In the rear bay of a small quadcopter, a video transmitter of 30 x 29 x 13 mm that gives off up to 9 W must stand above two battery leads, each 4.4 mm thick, which run lengthwise side by side along the middle. From the centre of its four M2 threads, 6 mm deep and in a 20 mm square, the 2.5 mm deck plate below has slots 2.2 mm wide at 10 mm each side, running from 2.7 to 11.3 mm ahead and from 7.3 to 16.7 mm behind; M2 x 16 screws come up through them. The roof is 25 mm above the deck, the seat must not slide along the slots, and 250 are needed a year.

The seat is four columns on a thin floor. At 250 a year I sinter it in PA12, which needs no tool.

The columns are 9 mm high. The leads lie on the 1.2 mm floor and still have over 3 mm above them, and the transmitter's top stays 3 mm under the roof. The M2 x 16 screws pass 2.5 mm of deck and 9 mm of column, so 4.5 mm is left for thread. Each column is 5.4 mm across, which leaves 14.6 mm between the two rows for leads that need 8.8 mm.

The deck's slots alone would let everything slide. Two 1.8 mm pegs drop into the rear ends of the front slots while the screws stand at the front ends, so together they fix the position within a few tenths. The pegs are 1.6 mm long and stay inside the deck. The middle of the floor is open.

CAD program (CadQuery, mm):

```python
"""Video seat. Lifts the transmitter over the battery leads. Two pegs find the deck's slots.

x points ahead and z up. The centre of the transmitter's four threads is at x = -53.5, y = 0, and the deck's top at z = 11."""

import cadquery as cq

PLATE_T = 2.5
ARM_T = 6
ARM_Z = PLATE_T
MAIN_Z = ARM_Z + ARM_T
DECK_Z = MAIN_Z + PLATE_T
M2_CLEAR = 2.2
VIDEO_X, VIDEO_HOLES = -53.5, 20
CHAMFER = 0.3
FIT = 0.2
SEAT_H, SEAT_FLOOR, SEAT_PEG_X = 9, 1.2, -49.6


def square(side, x=0):
    return [(x + sx * side / 2, sy * side / 2) for sx, sy in ((-1, -1), (1, -1), (1, 1), (-1, 1))]


def pair(x, y):
    return [(x, -y), (x, y)]


deck = cq.Workplane("XY", origin=(0, 0, DECK_Z))

window = deck.center(VIDEO_X, 0).rect(13, 16).extrude(SEAT_FLOOR).edges("|Z").fillet(2)
pegs = (
    deck.pushPoints(pair(SEAT_PEG_X, VIDEO_HOLES / 2))
    .circle(M2_CLEAR / 2 - FIT)
    .extrude(-1.6)
    .faces("<Z")
    .edges()
    .chamfer(CHAMFER)
)
posts = deck.pushPoints(square(VIDEO_HOLES, VIDEO_X)).circle(2.7).extrude(SEAT_H)
holes = deck.pushPoints(square(VIDEO_HOLES, VIDEO_X)).circle(M2_CLEAR / 2 + 0.1).extrude(SEAT_H)

seat = (
    deck.center(VIDEO_X, 0)
    .rect(28, 27)
    .extrude(SEAT_FLOOR)
    .edges("|Z")
    .fillet(3.5)
    .cut(window)
    .union(pegs)
    .union(posts)
    .cut(holes)
)

result = seat
```
